This shaft turns a toggle's push into the swing of a gripper arm, through 76°. Datum: shaft axis and mid-plane, +Z to the front, Y up along the closed arm.

Full-complement needle cups for a 9/16 inch (14.288 mm) shaft lie at Z 3.3 to 11.2 on both sides, and 14 mm rubber seals at 12 to 15, their lips at about 13. Bronze washers with a 15.3 mm bore take the end thrust from Z 2.5 outward. Two links, 5.2 mm apart, hold a pin 18 mm from the axis, 68.8° from X when closed; its bush is 10.03 mm outside and 5 mm long. In the same plane a 14 mm wide eye slides along X = 22.5 with the links' other pin, the roller pin, 16 mm from the first and at Y 17.25 when closed.

The arm's hub has an 11 mm square hole, Z −18 to −28. An M5 screw comes through the hub from −Y at Z −23; its dog point is 3.5 mm across and enters the shaft by 2 mm. In front, beyond Z 17, a fitter needs a hold for an 11 mm spanner.

Worst case: 80.5 N m at the arm and 4.9 kN from the links. 600 a year.

Needles and seals run straight on this part, so its skin must be hard and its core tough. I make crank and shaft in one piece from 16MnCr5: journals turned, crank and squares milled, the whole case-hardened, then the journals, the rear square and the eye's bore ground. Hardening can warp square and bore by as much as their 0.03 mm press. One piece needs no joint between crank and shaft.

The crank is 5 mm thick, 0.1 mm clear of each link. Its 14.4 mm eye leaves 2.2 mm round the bush.

Each journal is 13.99 mm under the seal and rises on a short taper to 14.28 mm under the needles, so the bearing slides over the seal's part freely. In front the flats' ramps begin at Z 14.4, under the seal's outer edge but 1.4 mm clear of its lip. Fillets of 0.5 mm ease the roots at the crank.

The rear square is 11.03 mm, for a press fit in the arm. At 80.5 N m its shear is about 80,500 / (0.208 × 11³) = 290 MPa, the highest twist stress in the shaft. Its flats therefore run out on 30° ramps instead of ending in a notch. A dimple takes a dog-point screw that keeps the arm on. The front square is 10.96 mm, loose in the spanner.

CAD program (FreeCAD, mm):

```python
"""Crank shaft."""

import FreeCAD as App
import Part
from FreeCAD import Vector
from math import acos, atan2, cos, degrees, hypot, radians, sin, tan

PRESS = 0.03  # interference of ground pins and bushes, of the arm's square and of the drawn cups
RUN = 0.04  # the free square is this much under 11 mm
LEAD = 0.4  # lead-in chamfers and broken edges
DRILL_POINT = 140
BORE_TOP = 70
ROOF_GAP = 0.75
ROD_L = 52
PISTON_TOP = BORE_TOP - ROOF_GAP
OFFSET, SHAFT_Z = 22.5, 127
HALF = 15
CRANK = 18
LINK = 16
BUSH_D = 10
BUSH_EDGE = 0.3
CRANK_T, HUB_R, NOSE_R = 5, 12, 7.2
END_L = 23
JOURNAL_D, SQUARE = 14, 11  # the free square takes an 11 mm spanner to ISO 691, to swing the unlocked arm
FRONT_END, FRONT_SHOULDER = 26, 17
RAMP = 30  # the flats run out at this angle, which eases the notch and leads needles and seal lips in
DIMPLE_D, DIMPLE_DEPTH = 3.6, 2  # for the dog point of the arm's set screw
JOURNAL_PLAY, JOURNAL_FILLET = 0.01, 0.5
INCH = 25.4
RACE_D = 9 / 16 * INCH
SEAL_W = 3
RIB_T = 0.8
SEAL_Z = HALF - SEAL_W
BEARING_TOP = SEAL_Z - RIB_T
PIN_Y = PISTON_TOP + ROD_L + END_L - SHAFT_Z


def crank_angle(pin_y):
    """Angle of the crank from +X with the roller pin at that height."""
    reach = hypot(OFFSET, pin_y)
    return degrees(atan2(pin_y, OFFSET) + acos((CRANK**2 + reach**2 - LINK**2) / (2 * CRANK * reach)))


def polar(radius, angle):
    return Vector(radius * cos(radians(angle)), radius * sin(radians(angle)), 0)


CRANK_SHUT = crank_angle(PIN_Y)
CRANK_PIN = polar(CRANK, CRANK_SHUT)  # the roller pin stands 0.46 past centre, within 0.15
ARM_T = 10
ARM_GAP = 3
ARM_Z = -(HALF + ARM_GAP + ARM_T / 2)


def section(points):
    """A closed outline on the XZ plane."""
    corners = [Vector(x, 0, z) for x, z in points]
    return Part.Face(Part.makePolygon(corners + corners[:1]))


def turned(points):
    """A solid of revolution about Z from (radius, height) corners."""
    return section(points).revolve(Vector(0, 0, 0), Vector(0, 0, 1), 360)


def lever(hub, nose, angle, length=CRANK):
    """Two circles and their common tangents."""
    lean = degrees(acos((hub - nose) / length))
    eye = polar(length, angle)
    back = [polar(hub, angle + a) for a in (lean, 180, -lean)]
    front = [eye + polar(nose, angle + a) for a in (-lean, 0, lean)]
    return Part.Face(Part.Wire([
        Part.Arc(*back).toShape(),
        Part.LineSegment(back[2], front[0]).toShape(),
        Part.Arc(*front).toShape(),
        Part.LineSegment(front[2], back[0]).toShape(),
    ]))


rear = ARM_Z - ARM_T / 2
journal_r = (JOURNAL_D - JOURNAL_PLAY) / 2
race_r = (RACE_D - JOURNAL_PLAY) / 2

# Between seal and needles, a taper leads the needles from the seal's journal up onto their race.
shaft = turned([
    (0, rear),
    (journal_r - LEAD, rear),
    (journal_r, rear + LEAD),
    (journal_r, -SEAL_Z),
    (race_r, -BEARING_TOP),
    (race_r, BEARING_TOP),
    (journal_r, SEAL_Z),
    (journal_r, FRONT_END - LEAD),
    (journal_r - LEAD, FRONT_END),
    (0, FRONT_END),
])

for end, shoulder, across, way in ((FRONT_END, FRONT_SHOULDER, SQUARE - RUN, 1), (rear, rear + ARM_T, SQUARE + PRESS, -1)):
    flat, rise = across / 2, JOURNAL_D - SQUARE
    profile = section([(flat, end), (flat, shoulder), (flat + rise, shoulder - way * rise / tan(radians(RAMP))), (flat + rise, end)])
    side = profile.translated(Vector(0, -JOURNAL_D, 0)).extrude(Vector(0, 2 * JOURNAL_D, 0))
    for angle in range(0, 360, 90):
        shaft = shaft.cut(side.rotated(Vector(0, 0, 0), Vector(0, 0, 1), angle))

dimple_r = DIMPLE_D / 2
dimple = turned([
    (0, 0),
    (dimple_r, 0),
    (dimple_r, -DIMPLE_DEPTH),
    (0, -DIMPLE_DEPTH - dimple_r / tan(radians(DRILL_POINT / 2))),
])
dimple.Placement = App.Placement(Vector(0, -(SQUARE + PRESS) / 2, ARM_Z), App.Rotation(Vector(1, 0, 0), 90))
shaft = shaft.cut(dimple)

crank = lever(HUB_R, NOSE_R, CRANK_SHUT).translated(Vector(0, 0, -CRANK_T / 2)).extrude(Vector(0, 0, CRANK_T))
shaft = shaft.fuse(crank).removeSplitter()

roots = [
    e for e in shaft.Edges
    if isinstance(e.Curve, Part.Circle)
    and abs(e.Curve.Radius - race_r) < 1e-3
    and abs(e.CenterOfMass.z) < CRANK_T
]
shaft = shaft.makeFillet(JOURNAL_FILLET, roots)

bush_r = BUSH_D / 2
bush = turned([
    (0, 0),
    (bush_r + BUSH_EDGE, 0),
    (bush_r, -BUSH_EDGE),
    (bush_r, -CRANK_T),
    (0, -CRANK_T),
])
shaft = shaft.cut(bush.translated(CRANK_PIN + Vector(0, 0, CRANK_T / 2)))

result = shaft
Part.show(result)
```
